We need a cover for the gear room on the right side of a robot's wrist. Three spur gears run in oil behind it.

Take the first gear's axis as datum, x toward the tool. The room is a slot 80 mm high with round ends centred at x = 0 and 100. The machined face around it is about 206 by 130 mm, with bowed sides. It has six M5 threads at (-36, ±49), (45, ±55) and (127, ±48).

A 1 mm rubber gasket lies between and sets to 0.85. The middle gear's pin ends flush with the housing face, and the cover must keep it from creeping out. There is no oil pressure, but the wrist gets knocked and hosed down. Stay within 20 mm of the joint. 1,500 a year.

A flat inside face does two jobs here: it presses the gasket evenly, and it stops the pin after 0.85 mm of creep.

The cover is sand cast in A356, solid and without a core, so the joint face and the screw holes are all that is machined. The outline follows the housing face, with 4° of draft on the rim.

The outside rises from about 7.5 mm at the long edges to 13 along the middle. That puts the depth where the 80 mm opening leaves the cover unsupported, and lets water run off.

Counterbores of Ø10 leave 4 mm of metal under each M5 head and sink the heads almost level with the slope, so little stands out to be caught. An M5 x 12 then still has about 7 mm of thread in the housing. The cover is painted.

The model, in build123d:

```python
"""Side cover."""

from typing import NamedTuple
from build123d import *

DRAFT = 2  # degrees, on the casting's machining stock under the joint face; the rim has 4
WAYS = {"+X": (1, 0, 0), "-X": (-1, 0, 0), "+Y": (0, 1, 0), "-Y": (0, -1, 0), "+Z": (0, 0, 1), "-Z": (0, 0, -1)}
CLEARANCE = {2.5: 2.7, 3: 3.4, 4: 4.5, 5: 5.5, 6: 6.6, 8: 9, 10: 11, 12: 13.5, 16: 17.5}


def facing(way, x=0, y=0, z=0):
    """A plane through a point that looks along one of the axes."""
    return Plane((x, y, z), x_dir=(0, 1, 0) if "X" in way else (1, 0, 0), z_dir=WAYS[way])


def outline(points):
    """A closed polygon; a third number rounds that corner."""
    with BuildSketch() as sketch:
        Polygon(*[p[:2] for p in points], align=None)
        for p in points:
            if len(p) > 2:
                fillet(sketch.vertices().sort_by_distance((*p[:2], 0))[0], p[2])
    face = sketch.sketch.face()
    return face if face.normal_at().Z > 0 else -face


def spun(profile, at=Plane.XY):
    """A profile of (radius, height) points revolved about the plane's normal."""
    return Solid.revolve(Plane.XZ * outline(profile), 360, Axis.Z).moved(at.location)


def prism(face, low, high, at=Plane.XY):
    return Solid.extrude(at.offset(low) * face, at.z_dir * (high - low))


def drafted(face, low, high, at=Plane.XY, draft=DRAFT):
    """A prism that narrows from the level low toward the level high, which may lie on either side."""
    base = at.offset(low) * face
    return Solid.extrude_taper(base if high > low else -base, at.z_dir * (high - low), draft) if draft else prism(face, low, high, at)


class Holes(NamedTuple):
    """Drilled holes; with a pitch they are tapped to depth and drilled three pitches further."""
    at: Plane
    spots: list
    d: float
    depth: float
    pitch: float = 0
    over: float = 0
    flat: bool = False  # a counterbore or a spot face
    reamed: bool = False
    pointed: bool = False  # the drill's point is drawn, where it runs into another cut

    @property
    def drill(self):
        return round((self.d - self.pitch) * 10 + 0.01) / 10

    def cutters(self):
        r, core, end = self.d / 2, self.drill / 2, -self.depth - 3 * self.pitch
        floor = [(core, end), (core, -self.depth)] if self.pitch else []
        hole = spun([(0, end - 0.6 * core * self.pointed), *floor, (r, -self.depth), (r, self.over + 0.01), (0, self.over + 0.01)])
        return [hole.moved(place) for place in self.places()]

    def places(self, lift=0):
        return [self.at.location * Pos(x, y, lift) for x, y in self.spots]

    def threads(self):
        return [{"male": False, "d": self.d, "pitch": self.pitch, "from": list(a.position), "to": list(b.position)}
                for a, b in zip(self.places(), self.places(-self.depth))]


def drilled(at, spots, size, depth, over=0):
    """Clearance holes for a screw of that size."""
    return Holes(at, spots, CLEARANCE[size], depth, 0, over)


def plain(at, d, depth, over=0, spots=((0, 0),), **how):
    return Holes(at, list(spots), d, depth, 0, over, **how)


def machine(*features):
    """Cuts the features from the piece that is being built."""
    add([cutter for feature in features for cutter in feature.cutters()], mode=Mode.SUBTRACT)


SIDE_ARM = [(-60, 0, 110), (-47, -60, 14), (45, -66, 500), (138, -59, 14), (151, 0, 110), (138, 59, 14), (45, 66, 500), (-47, 60, 14)]
SIDE_SCREWS = [(x, way * z) for x, z in ((-36, 49), (45, 55), (127, 48)) for way in (1, -1)]
SIDE_COVER_EDGE, SIDE_COVER_CROWN = 7, 13
SIDE_COVER_HOLES = {"counterbores": plain(Plane.XY.offset(4), 10, 0, SIDE_COVER_CROWN - 4, SIDE_SCREWS, flat=True), "screws": drilled(Plane.XY.offset(4), SIDE_SCREWS, 5, 5)}


def side_cover_body(stock=0):
    with BuildPart() as cover:
        extrude(outline(SIDE_ARM), SIDE_COVER_CROWN + 1, taper=4)
        add(prism(outline([(-70, -1), (70, -1), (70, SIDE_COVER_EDGE), (0, SIDE_COVER_CROWN), (-70, SIDE_COVER_EDGE)]), -70, 160, facing("+X")), mode=Mode.INTERSECT)
        if stock:
            add(drafted(outline(SIDE_ARM), 0, -stock))
    return cover.part


with BuildPart() as cover:
    add(side_cover_body())
    machine(*SIDE_COVER_HOLES.values())

result = cover.part
```
